- Lies under an oiled lead screw. It keeps the oil off a folding cloth guard below and the cloth out of the thread.
- Datum: motor face x 0, screw axis y 0, underside of the drive's base z 0.
- Screw: M6 at z 19.5. Its travelling nuts have a corner pointing down to z 13.7. At x 25 a set screw stands out of its coupling and sweeps a radius of 6.2 mm, down to z 13.3.
- End seats: 9.95 mm wide and 2.55 mm high, from z 11.9; one runs from x 1.7 to 5, the other from x 154.5 to 157.5.
- A carriage passes round the piece and leaves an opening 10.3 mm wide, z 11.6 to 14.6.
- The cloth guard reaches up to z 11.4.
- It carries only drips and its own weight.
- 60 a year.

There are only 3.2 mm of height between the cloth guard and the parts of the carriage that pass above, so the trough is a shallow U: 9.8 mm wide, 2.4 mm high and 155.6 mm long. That leaves 0.25 mm to the carriage on each side, and about 0.3 mm above and below.

The floor is 0.8 mm thick. Its upper face lies at z 12.7, 1 mm under the corner of the nuts, which therefore run inside the U without touching. The coupling's set screw dips deeper: it clears the floor by 0.6 mm and the upper edges of the walls by 0.2 mm. Side walls of 1.2 mm keep the oil in and stiffen the long span.

Each end enters its seat by 3 mm, and the far one is glued. The upright corners are chamfered by 0.4 mm, so the trough finds the far seat when it is pushed in from the motor's end.

PLA is stiff enough for a piece that carries no load. It is filament printed flat on its floor and solid, because sparse infill in such thin walls could let oil seep through.

The part in CadQuery (millimetres):

```python
"""Trough."""

import cadquery as cq

SNUG = 0.15
LEAD_IN = 0.4
STROKES = {"A": 50, "B": 60, "C": 40}  # from switch to switch
OVERRUN = 1  # from where a switch trips to the stop behind it
TRAVEL = {name: stroke + 2 * OVERRUN for name, stroke in STROKES.items()}
CARRIAGE_X = 30
CARRIAGE_L = 24
LIMITERS = 6
LIMITER_T = 4
LIMITER_SHUT = 6
FINGER_T = 2.2
TROUGH_W, TROUGH_H, TROUGH_FLOOR, TROUGH_WALL, TROUGH_Z, TROUGH_SEAT = 9.8, 2.4, 0.8, 1.2, 11.9, 3  # under the screw: it keeps the net from the thread, and the oil from the net
BRACKET_T = 5
LIMITER_OPEN = LIMITER_SHUT + max(TRAVEL.values()) / (LIMITERS - 1)
LIMITER_X = [CARRIAGE_X + CARRIAGE_L + SNUG / 2 + k * LIMITER_OPEN + FINGER_T * ((k > 0) + (k == LIMITERS - 1)) for k in range(LIMITERS)]
PILLOW_X = LIMITER_X[-1] + LIMITER_T + SNUG / 2


def span(x, y, z):
    """A box between two values on each axis."""
    return cq.Workplane("XY", origin=(x[0], y[0], z[0])).box(x[1] - x[0], y[1] - y[0], z[1] - z[0], centered=False)


ends = (BRACKET_T - TROUGH_SEAT, PILLOW_X + TROUGH_SEAT)
result = (
    span(ends, (-TROUGH_W / 2, TROUGH_W / 2), (TROUGH_Z, TROUGH_Z + TROUGH_H))
    .edges("|Z")
    .chamfer(LEAD_IN)
    .cut(span(ends, (TROUGH_WALL - TROUGH_W / 2, TROUGH_W / 2 - TROUGH_WALL), (TROUGH_Z + TROUGH_FLOOR, TROUGH_Z + TROUGH_H)))
)
```
